One of the two handle levers in a bolt cutter's toggle. Datum: the axis of the centre bolt's journal, which lies 0.9 mm off the bolt's own, with x back toward the hands and y outward.

- Centre: it turns on a 9.96 mm journal inside the other lever's slot, 8.5 mm wide, with its floor 10.5 mm away. That lever's cheeks sweep 10.4 mm round the axis.
- (-5, 25): it straddles a jaw's eye, 8.2 mm thick and 8.5 mm in radius, on an 8.96 mm bolt. The bolt's 17.4 mm shoulder must stand 0.4 mm proud. Its head is 11 mm across flats.
- (67.5, 26), rising 8.7°: the mouth of a steel handle tube, bore 15.4 mm, which will be pressed down onto the lever and staked.
- (59, 6.6): a stop screw's 6 mm square head lands here.

Loads are 18 kN at each bolt, and 400 N on the handle 235 mm beyond the tube's mouth. We need 30,000 a year, for outdoor use.

The lever has to be thin at the centre, forked at the jaw and round at the tube, which suits a drop forging in 42CrMo4, hardened to about 36 HRC and painted.

Its body is 19 mm thick with a 7 mm web. The pocket in each face lets the other lever's cheeks swing past. Round the centre bore, raised pads are machined to 8.2 mm, so the tongue runs freely in the 8.5 mm slot. That 10 mm bore is ground after hardening, because it is a running fit.

A 63 mm disc cutter plunges the 8.5 mm slot for the jaw's eye, and its floor stays 9.2 mm from the bolt. Spot faces 17 mm apart leave cheeks of 4.25 mm and let the bolt's shoulder stand proud.

The spigot is 14.5 mm round and 45 mm long, and enters the tube with 0.9 mm to spare. The 94 Nm from the hand puts 315 MPa at its root, which has a 1.5 mm fillet. Dimples in both faces take the stake.

CAD program (CadQuery, mm):

```python
"""Tongue lever. The origin lies 121 mm ahead of the centre journal's axis, on the lever's middle plane."""

import math

import cadquery as cq

TAIL = (116, 25)
CENTRE = (121, 0)
BORE = 9
BORE_CHAMFER = 0.25
TONGUE_BORE = 10
DRAFT, POCKET_DRAFT, EDGE_ROUND, BLEND = 5, 7, 1.5, 8
FACE_STOCK = 1  # for machining
JAW_T = 8.2  # thickness of the jaw's eye, and of the tongue across its pads
EYE_R = 8.5
MOUTH, SPREAD = (188.5, 26), 8.7
HANDLE = cq.Location((*MOUTH, 0), (0, 0, 1), SPREAD)
DENT_AT, DENT_L, DENT_W = 17.5, 6.5, 4.5
DENT_STEPS = [(1.6, 30), (0.9, 76)]  # depth and draft of the stake's flat, and of the dish round it
LEVER_T, WEB_T = 19, 7
BOSS_R, STEP_ROUND, STEP_FILLET = 9.5, 1.7, 2
TANG_D, TANG_L, TANG_NOSE, TANG_ROOT = 14.5, 45, 6, 1.5  # as forged, it enters the stock tube with 0.9 to spare
SHOULDER = [(*(HANDLE * cq.Location((-1.3, y, 0))).toTuple()[0][:2], 2.5) for y in (-9.7, 9.3)]
LEVER_BACK = [*SHOULDER, (160, 31, 150), (135, 30.4, 60), (TAIL[0], 33, 0)]
TONGUE_OUTLINE = [(112.2, TAIL[1], 0), (112.2, 0, 0), (125, 3.3, 0), (166, 9.4, 12), (173.5, 6.9, 6), (184.5, 6.4, 3), (186, 12.5, 4), *LEVER_BACK]
TONGUE_POCKET = [(105, -15, 0), (175.5, -15, 0), (171, 25.5, 3), (134, 23.5, 6), (121, 11.6, 8), (105, 11, 0)]
PAD_D = 16  # the tongue bears on a machined pad
SEAT_D = 14
SEAT_Z = LEVER_T / 2 - FACE_STOCK
SLOT_W = JAW_T + 0.3
SLOT_CUTTER = 63
EYE_ROOM = 9.2
SLOT_WAY = 120
SLOT_AT = (
    TAIL[0] + (SLOT_CUTTER / 2 - EYE_ROOM) * math.cos(math.radians(SLOT_WAY)),
    TAIL[1] + (SLOT_CUTTER / 2 - EYE_ROOM) * math.sin(math.radians(SLOT_WAY)),
)


def outline(corners, bosses=(), inset=0):
    """A face through rounded corners, with round bosses (centre, radius) blended into it, all drawn in by the inset."""
    drawn = []
    for i, (x, y, radius) in enumerate(corners):
        here = cq.Vector(x, y)
        before = (here - cq.Vector(*corners[i - 1][:2])).normalized()
        after = (cq.Vector(*corners[(i + 1) % len(corners)][:2]) - here).normalized()
        turn = before.cross(after).z
        if radius:
            radius -= inset * math.copysign(1, turn)  # hollow corners grow as the others shrink
        drawn.append((here + (after - before) * (inset / turn), radius))

    face = cq.Face.makeFromWires(cq.Wire.makePolygon([corner for corner, _ in drawn], close=True))
    for corner, radius in drawn:
        if radius:
            nearest = min(face.Vertices(), key=lambda v: (v.Center() - corner).Length)
            face = face.fillet2D(radius, [nearest])
    for place, radius in bosses:
        centre = cq.Vector(*place)
        rim_r = radius - inset
        disc = cq.Face.makeFromWires(cq.Wire.makeCircle(rim_r, centre, face.normalAt()))
        face = face.fuse(disc).clean().Faces()[0]
        rim = [v for v in face.Vertices() if abs((v.Center() - centre).Length - rim_r) < 1e-4]
        face = face.fillet2D(BLEND + inset, [v for v in rim if abs(v.Y - centre.y) > 1e-4])
    return face


def drafted(height, angle, corners, bosses=()):
    """An outline raised from the XY plane, its walls leaning in by the angle."""
    lower = outline(corners, bosses)
    upper = outline(corners, bosses, height * math.tan(math.radians(angle)))
    upper = upper.moved(cq.Location((0, 0, height)))
    return cq.Workplane(obj=cq.Solid.makeLoft([lower.outerWire(), upper.outerWire()], True))


def dent(crown):
    """The stake, sunk into a face at that height."""
    corners = [
        (DENT_AT + x * DENT_L / 2, y * DENT_W / 2, 1.2)
        for x, y in [(-1, -1), (1, -1), (1, 1), (-1, 1)]
    ]
    flat, dish = [
        drafted(depth + 0.2, -slope, corners).translate((0, 0, crown - depth))
        for depth, slope in DENT_STEPS
    ]
    return flat.union(dish)


def lever_forging(corners, pocket, centre, pad=False):
    """A lever as forged: a rib along its back, a pocket in each face, and a round tang with a dimple for the stake."""
    recess = (
        drafted(LEVER_T / 2, -POCKET_DRAFT, pocket)
        .translate((0, 0, WEB_T / 2))
        .edges("<Z")
        .fillet(STEP_FILLET)
    )

    flare = math.radians(80)
    tang = (
        cq.Workplane("XY")
        .moveTo(-4, 0)
        .lineTo(TANG_L, 0)
        .lineTo(TANG_L, TANG_D / 2)
        .lineTo(0, TANG_D / 2)
        .tangentArcPoint((-TANG_ROOT * math.sin(flare), TANG_ROOT * (1 - math.cos(flare))))
        .hLineTo(-4)
        .close()
        .revolve(360, (0, 0, 0), (1, 0, 0))
        .edges(">X")
        .fillet(TANG_NOSE)
        .cut(dent(TANG_D / 2))
        .cut(dent(TANG_D / 2).mirror("XY", (0, 0, 0)))
    )

    def on_recess(edge):
        middle = cq.Vertex.makeVertex(*edge.positionAt(0.5).toTuple())
        return recess.val().distance(middle) < 1e-4

    forging = drafted(LEVER_T / 2, DRAFT, corners, [(TAIL, EYE_R), (centre, BOSS_R)]).cut(recess)
    forging = forging.edges(">Z").filter(on_recess).fillet(STEP_ROUND)
    forging = (
        forging.faces()
        .filter(lambda f: abs(f.normalAt().z - math.sin(math.radians(DRAFT))) < 1e-3)
        .edges()
        .filter(lambda e: min(e.startPoint().z, e.endPoint().z) > 1)
        .fillet(EDGE_ROUND)
    )
    if pad:
        forging = forging.union(
            cq.Workplane(
                obj=cq.Solid.makeCone(
                    PAD_D / 2,
                    PAD_D / 2 - 0.5,
                    (JAW_T - WEB_T) / 2 + FACE_STOCK,
                    cq.Vector(*centre, WEB_T / 2),
                )
            )
        )
    forging = forging.mirror("XY", (0, 0, 0), union=True)
    return forging.union(cq.Workplane(obj=tang.val().moved(HANDLE)))


def spot_faces(place, diameter, z):
    """One on each side."""
    cut = cq.Workplane("XY", origin=(*place, z)).circle(diameter / 2).extrude(2)
    return cut.union(cut.mirror("XY", (0, 0, 0)))


def bore_mouth(edge):
    """Whether a pivot bore ends in this edge, on the outside of the lever."""
    if edge.geomType() != "CIRCLE" or not edge.IsClosed():
        return False
    diameter = round(2 * edge.radius(), 3)
    return diameter == TONGUE_BORE or (diameter == BORE and abs(abs(edge.Center().z) - SEAT_Z) < 1e-3)


slot = cq.Workplane("XY").moveTo(*SLOT_AT).circle(SLOT_CUTTER / 2).extrude(SLOT_W / 2, both=True)
tail_bore = cq.Workplane("XY").moveTo(*TAIL).circle(BORE / 2).extrude(LEVER_T, both=True)
tongue_bore = cq.Workplane("XY").moveTo(*CENTRE).circle(TONGUE_BORE / 2).extrude(LEVER_T, both=True)

lever = (
    lever_forging(TONGUE_OUTLINE, TONGUE_POCKET, CENTRE, pad=True)
    .cut(spot_faces(TAIL, SEAT_D, SEAT_Z))
    .cut(spot_faces(CENTRE, PAD_D + 1, JAW_T / 2))
    .cut(slot)
    .cut(tail_bore)
    .cut(tongue_bore)
)
lever = lever.edges().filter(bore_mouth).chamfer(BORE_CHAMFER)

result = lever
```
